Background: a gearmotor with a crank tips a robot's tray. This part holds the gearmotor on the chassis plate.

Datum: the gearmotor's axis, which lies level, 69 mm above the plate, and the front of its mounting wall.
- Gearmotor: 52 mm in diameter, 28 mm pilot, four M4 threads on a 30 mm square. It extends backward from the wall.
- Plate: M5 threads 66.5 mm to each side of the axis, 16 and 36 mm behind the datum.
- The crank's stop is held by an M5 screw, 29 mm to the right of the axis, seen from the front, and 28 mm below it.
- Cables up to 6 mm thick must pass underneath, along the axis.
- Roof ribs lie 111 mm above the plate.

Loads: 15 N m of peak reaction torque, and a sideways pull of 422 N on the crank in mid-stroke.

Quantity: 3,000 a year.

A sideways pull of 422 N acts 69 mm above the plate, so the motor's wall needs support behind it. I fold one piece of 2 mm DC01 into a wall with two cheeks and outward feet, laser-cut and zinc plated. No welding is needed.

The cheeks run 44 mm back along the gearmotor and slope down from the top, so they are deepest at the feet. The frame is 110 mm wide outside and 97 mm high, below the roof's ribs. Its feet spread the screws 133 mm apart. The pull then adds 422 × 69 / 133 = 219 N to the pair of screws on one side, and the motor's torque 113 N.

The wall has a 28.2 mm pilot hole, four 4.5 mm holes and a 6.4 mm hole for the stop's press nut. One laser cut places them all, so the stop is true to the crank's axis. A notch 76 mm wide leaves 19 mm above the plate for cables. The feet start 8 mm behind the front, clear of the upright bends.

The model, in build123d:

```python
"""Tilt frame. X runs back from the wall's front, Y across from the gearmotor's axis. Z is up, with the plate's top at 15 and the axis at 84."""

import math
from build123d import *

def polar(r, degrees, x=0, y=0):
    return x + r * math.cos(math.radians(degrees)), y + r * math.sin(math.radians(degrees))


def grid(dx, dy, x=0, y=0):
    """The four corners of a hole pattern."""
    return [(x + i * dx / 2, y + j * dy / 2) for i in (1, -1) for j in (1, -1)]


CLEAR = {3: 3.4, 4: 4.5, 5: 5.5}
CLINCH_HOLE = {3: 4.2, 4: 5.4, 5: 6.4}
FLOOR_GAP = 10
CHASSIS_T = 5
DECK = FLOOR_GAP + CHASSIS_T
SHEET, BEND_R = 2, 2  # thickness and inside bend radius
HINGE_Y = 180
HINGE_Z = 118
LEVER = 83
LEVER_ANGLE = 277
CRANK, CRANK_ANGLE, LINK, LINK_ANGLE = 35.5, 336, 116, 343
LEVER_PIN = polar(LEVER, LEVER_ANGLE, HINGE_Y, HINGE_Z)
CRANK_PIN = polar(-LINK, LINK_ANGLE, *LEVER_PIN)
CRANK_Y, CRANK_Z = polar(-CRANK, CRANK_ANGLE, *CRANK_PIN)
TILT_PILOT = 28
TILT_SCREWS = grid(30, 30)
CRANK_END_D = 18
STOP_D = 10
STOP_AT = polar((CRANK_END_D + STOP_D) / 2, CRANK_ANGLE - 80, *CRANK_PIN)
FRAME_HALF = 55
FRAME_DEPTH = 44
FRAME_FOOT = 19
FRAME_TOP = 112
FRAME_FOOT_FROM, FRAME_SCREWS = 8, grid(20, 133, 26)
FRAME_NOTCH = (76, 34, 6)  # width, top and corner radius of the cable way
FRAME_KNEE, FRAME_PILOT = DECK + SHEET + BEND_R + 2, TILT_PILOT + 0.2


def outline(points, radius=0):
    """A polygon, with its corners rounded."""
    area = sum(a[0] * b[1] - a[1] * b[0] for a, b in zip(points, [*points[1:], points[0]]))
    with BuildSketch() as sketch:
        Polygon(*(points if area > 0 else points[::-1]), align=None)
        if radius:
            fillet(sketch.vertices(), radius)
    return sketch.sketch


def strip(points):
    """The section of sheet that is bent at right angles along a middle line."""
    line = [Vector(p) for p in points]
    normals = [Vector(0, 0, 1).cross((b - a).normalized()) for a, b in zip(line, line[1:])]
    mitres = [normals[0], *[a + b for a, b in zip(normals, normals[1:])], normals[-1]]
    left, right = ([p + m * side * SHEET / 2 for p, m in zip(line, mitres)] for side in (1, -1))
    with BuildSketch() as sketch:
        add(outline([(p.X, p.Y) for p in left + right[::-1]]))
        for k in range(1, len(line) - 1):
            inner, outer = (left[k], right[k]) if normals[k - 1].cross(normals[k]).Z > 0 else (right[k], left[k])
            fillet(sketch.vertices().sort_by_distance(inner)[0], BEND_R)
            fillet(sketch.vertices().sort_by_distance(outer)[0], BEND_R + SHEET)
    return sketch.sketch


def frame_cheek():
    """The tilt frame from the side, (x, z)."""
    return [(0, DECK), (FRAME_DEPTH, DECK), (FRAME_DEPTH, DECK + 20), (14, FRAME_TOP), (0, FRAME_TOP)]


mid, knee = FRAME_HALF - SHEET / 2, FRAME_KNEE
with BuildPart() as frame:
    extrude(Plane.XY.offset(knee) * strip([(FRAME_DEPTH, -mid), (SHEET / 2, -mid), (SHEET / 2, mid), (FRAME_DEPTH, mid)]), amount=FRAME_TOP - knee)
    extrude(Plane.XZ * outline(frame_cheek()), amount=2 * FRAME_HALF, both=True, mode=Mode.INTERSECT)
    for side in (1, -1):  # feet
        line = [(side * mid, knee), (side * mid, DECK + SHEET / 2), (side * (FRAME_HALF + FRAME_FOOT), DECK + SHEET / 2)]
        extrude(Plane.YZ.offset(FRAME_FOOT_FROM) * strip(line), amount=FRAME_DEPTH - FRAME_FOOT_FROM)
    with BuildSketch(Plane.YZ):
        with Locations((0, CRANK_Z)):
            Circle(FRAME_PILOT / 2)
            with Locations(*TILT_SCREWS):
                Circle(CLEAR[4] / 2)
        with Locations((CRANK_Y - STOP_AT[0], STOP_AT[1])):
            Circle(CLINCH_HOLE[5] / 2)
        RectangleRounded(FRAME_NOTCH[0], 2 * FRAME_NOTCH[1], FRAME_NOTCH[2])
    extrude(amount=SHEET, mode=Mode.SUBTRACT)
    with Locations(*FRAME_SCREWS):
        Hole(CLEAR[5] / 2)

result = frame.part
```
